Two cable hoses arch over a robot's carriage, and something slender has to steady them from below. It stands on a 1.9 mm sheet roof, in a 16.5 mm hole whose axis leans 10 degrees toward +y, with an M16 female thread, 24 mm deep, directly under the sheet. Taking that hole as the datum, the hoses' clamp has a 16.5 mm bore, 36 mm long, centred at x 50, y 35, z 548 mm, with its axis leaning 18 degrees toward +x, and an M6 set screw from its side to grip what stands in it. Allow 50 N sideways at the clamp, reversing with every move. We need 300 a year, for a dry hall.

Both ends are round holes for 16 mm, so a 16 mm round bar would fit both, but its thread would be too weak at the foot. I take a 24 mm round bar with its top 40 mm turned to 16 mm for the clamp, which needs no welded fitting either. The two axes point different ways, which takes two bends, of about 8 and 14 degrees; I give both a 120 mm radius, which stretches the outside of the bar by 10%; 60 mm would stretch it by 20%, too much for C45. The bar is turned and threaded before it is bent.

The foot has 50 mm of M24 thread: about 20 mm sits in the socket under the roof, and the rest takes a lock nut on top. The thread is the weak section. 50 N at 548 mm is 27 N m, and on the 13.5 mm core of an M16 thread that would make about 113 MPa, a third of C45's yield. But the pull reverses with every move, and an M16 thread endures only about 50 MPa either way, so such a foot would crack in time. Foot and lock nut are therefore M24, whose 20.3 mm core brings the stress down to 33 MPa, where a thread of that size endures about 44. The mast then doesn't fit the 16.5 mm hole and the M16 socket, so I ask the roof's designer for a 24.5 mm hole, and the socket's designer for an M24 thread, 24 mm deep, with 8 mm of metal round it. The thread's fatigue life is still to be tested. The tip gives about 50 x 548³ / (3 x 210,000 x 16,286) = 0.8 mm, which hoses don't mind. Powder coating protects it.

CAD program (CadQuery, mm):

```python
"""Mast. The origin is the middle of its lower end, 22 mm below the roof's outer face along the hole's axis; x, y and z run as in the brief."""

import cadquery as cq

PX = (1, 0, 0)
BEAM_Z = (2150, 2300)
DECK = BEAM_Z[1]
BLOCK_20 = dict(width=44, length=77, height=30, lift=4.6, holes=(36, 32))
CARRIAGE_Z = (DECK + BLOCK_20["height"], 2370)
CARRIAGE_TOP = CARRIAGE_Z[1]
TOWER_SIDE = [(30, CARRIAGE_TOP), (30, 2630), (118, 2771), (229, 2751), (229, CARRIAGE_TOP)]
MAST_X = -190
MAST_D = 24  # its foot is threaded M24
MAST_TIP = (16, 40)  # turned down for the hose clamp: diameter, length
HOSE_CLAMP_AT, HOSE_CLAMP_LEAN, HOSE_CLAMP_ARM, HOSE_CLAMP_HEIGHT = (-97, 208, 3295), 18, 45, 36


def spot(place, *point):
    return cq.Vector((place * cq.Location(point)).toTuple()[0])


def roof_places(side, edge, x, offsets):
    """Places on a sloping flange, square to it, at offsets from its middle."""
    a, b = (cq.Vector(x, *side[k]) for k in (edge, edge + 1))
    along = (b - a).normalized()
    normal = cq.Vector(PX).cross(along)
    return [cq.Location(cq.Plane((a + b) * 0.5 + along * s, PX, normal)) for s in offsets]


MAST_FOOT = roof_places(TOWER_SIDE, 2, MAST_X, [0])[0]
HOSE_CLAMP = cq.Location(HOSE_CLAMP_AT, (0, HOSE_CLAMP_LEAN, 0))
MAST_PATH = [spot(MAST_FOOT, 0, 0, -22), spot(MAST_FOOT, 0, 0, 70), spot(HOSE_CLAMP, -HOSE_CLAMP_ARM, 0, -70), spot(HOSE_CLAMP, -HOSE_CLAMP_ARM, 0, HOSE_CLAMP_HEIGHT / 2)]
MAST_BEND_R = 120

points = [p - MAST_PATH[0] for p in MAST_PATH]
path = cq.Wire.makePolygon(points).fillet(MAST_BEND_R)
mast = cq.Workplane(cq.Plane(points[0], normal=points[1])).circle(MAST_D / 2).sweep(path)

tip_d, tip_length = MAST_TIP
turned_off = (
    cq.Workplane(cq.Plane(points[3], normal=points[2] - points[3]))
    .circle(MAST_D)
    .circle(tip_d / 2)
    .extrude(tip_length)
)

result = mast.cut(turned_off)
```
